- Purpose: the swinging handle of a one-gallon jug, which folds down to either side so that the lid can come off.
- Datum: the pivot axis (x), with the jug's axis at x = 0 and z up.
- Pivots: ears with inner faces at x = ±67.5. A spring washer takes 1.0 mm beside each ear and needs a flat face 15 mm across. The rivets' shoulders are 6 mm in diameter.
- To clear: the jug's top, 11.5 mm below the axis, with bosses 0.8 mm high by the ears; a lid of radius 53 that reaches z = 30.7; a spout cap that reaches z = 51.3.
- A soft sleeve is slid on from one end and round to the top.
- Load: 200 N upward from a hand 85 mm wide, with no permanent bend.
- Rain and wet hands. 100,000 a year.

The washers want flat faces, which decides between wire and strip. Round wire of 5.2 mm would be as strong and lighter, but would need flattened eyes. I use S355 strip, 16 x 2.28 mm, cropped, pierced and bent in a progressive die, then zinc plated.

As a simple beam between the pivots, the top sees 100 N x (65.4 - 21.2) mm = 4,420 N mm. With a section modulus of 13.9 mm³ that is 318 MPa, below the yield of 355 MPa.

The top's centre line is 77.5 mm above the axis, which leaves 25 mm between the bare strip and the spout cap. The bends have an 18 mm radius at mid-thickness, and the section is constant, so the sleeve can slide round. The ends are rounded at 8 mm and swing clear of the bosses. The holes are 6.4 mm, for an easy turn on the rivets.

The part in OpenSCAD (millimetres):

```openscad
// Bail.

$fn = 96;

ear_x = 67.5;
strip_w = 16;
bail_t = 2.28;
bail_h = 77.5;
bail_radius = 18;
bail_hole_d = 6.4;
washer_gap = 1;
bail_x = ear_x - washer_gap - bail_t / 2;
eps = 0.01;

// Round-shouldered outline, offset from the middle of the strip.
module bail_outline(offset) {
    shoulder_z = bail_h - bail_radius;
    hull() {
        translate([-(bail_x + offset), -strip_w + offset])
            square([2 * (bail_x + offset), shoulder_z + strip_w - offset]);
        for (side = [-1, 1])
            translate([side * (bail_x - bail_radius), shoulder_z])
                circle(r = bail_radius + offset);
    }
}

module bail() {
    rotate([90, 0, 0])
        linear_extrude(height = strip_w + 2 * eps, center = true)
            difference() {
                bail_outline(bail_t / 2);
                bail_outline(-bail_t / 2);
            }
}

// round ends and pivot holes
module side() {
    rotate([90, 0, 90])
        linear_extrude(height = 2 * ear_x, center = true)
            union() {
                circle(d = strip_w);
                translate([-strip_w / 2, 0])
                    square([strip_w, bail_h + bail_t]);
            }
}

module pivot() {
    rotate([0, 90, 0])
        cylinder(d = bail_hole_d, h = 2 * ear_x, center = true);
}

difference() {
    intersection() {
        bail();
        side();
    }
    pivot();
}
```
